In a warehouse robot with a hinged chassis, this bar lies across the front half above two arms of the rear half, backs the springs that press those arms down, and ends the hinge's swing at 3° each way. Measured from its middle, the casting supports it out to 48 mm on each side and has an M8 thread at 36 mm; at 63 mm on each side a 27 mm spring pushes up with about 200 N, and a post with a 12 mm neck passes through, swaying 2.5 mm fore and aft, whose 17 mm shoulder stops below the bar and whose 23 mm washer stops above it. Each washer takes 0.5 kN when the robot is lifted by its front half and the rear half hangs, and a deep hole in the floor adds knocks of unknown size; 500 bars are needed a year, for dry indoor use.

The bar is a plain flat piece, so I laser cut it from 12 mm S355 and zinc plate it; nothing needs machining.

It is 164 mm long, to reach past both springs, and 32 mm wide, so each 27 mm spring has a full seat. The posts pass through slots of 19 × 13 mm. Their length lies across the bar, fore and aft, and leaves the neck 3.5 mm each way for its 2.5 mm sway. The other way, 13 mm is narrower than the 17 mm shoulder and the 23 mm washer, so both land on steel.

The washer's 0.5 kN acts 15 mm beyond the support: 7.5 N m on 32 × 12 mm gives 10 MPa. The same force from below bends the bar at its 9 mm screw hole, 27 mm away, with 24 MPa. The large reserve is for the knocks, which I can't put a figure on.

CAD program (FreeCAD, mm):

```python
"""Spring bar."""

import FreeCAD as App
import Part
from FreeCAD import Vector

CLEARANCE = {3: 3.4, 4: 4.5, 5: 5.5, 6: 6.6, 8: 9}
FORK_Y = 63
BAR, BAR_SCREW_Y, BAR_SLOT = (32, 164, 12), 36, (19, 13)
SIDES = (1, -1)


def slot(length, width, y, height):
    r = width / 2
    x = length / 2 - r
    wire = Part.Wire([
        Part.LineSegment(Vector(-x, y - r, 0), Vector(x, y - r, 0)).toShape(),
        Part.Arc(Vector(x, y - r, 0), Vector(x + r, y, 0), Vector(x, y + r, 0)).toShape(),
        Part.LineSegment(Vector(x, y + r, 0), Vector(-x, y + r, 0)).toShape(),
        Part.Arc(Vector(-x, y + r, 0), Vector(-x - r, y, 0), Vector(-x, y - r, 0)).toShape(),
    ])
    return Part.Face(wire).extrude(Vector(0, 0, height))


width, length, thickness = BAR

part = Part.makeBox(width, length, thickness, Vector(-width / 2, -length / 2, 0))
corners = [e for e in part.Edges if e.BoundBox.ZLength > thickness / 2]
part = part.makeFillet(8, corners)

for side in SIDES:
    part = part.cut(slot(*BAR_SLOT, side * FORK_Y, thickness))
    part = part.cut(
        Part.makeCylinder(CLEARANCE[8] / 2, thickness, Vector(0, side * BAR_SCREW_Y, 0))
    )

result = part
Part.show(result)
```
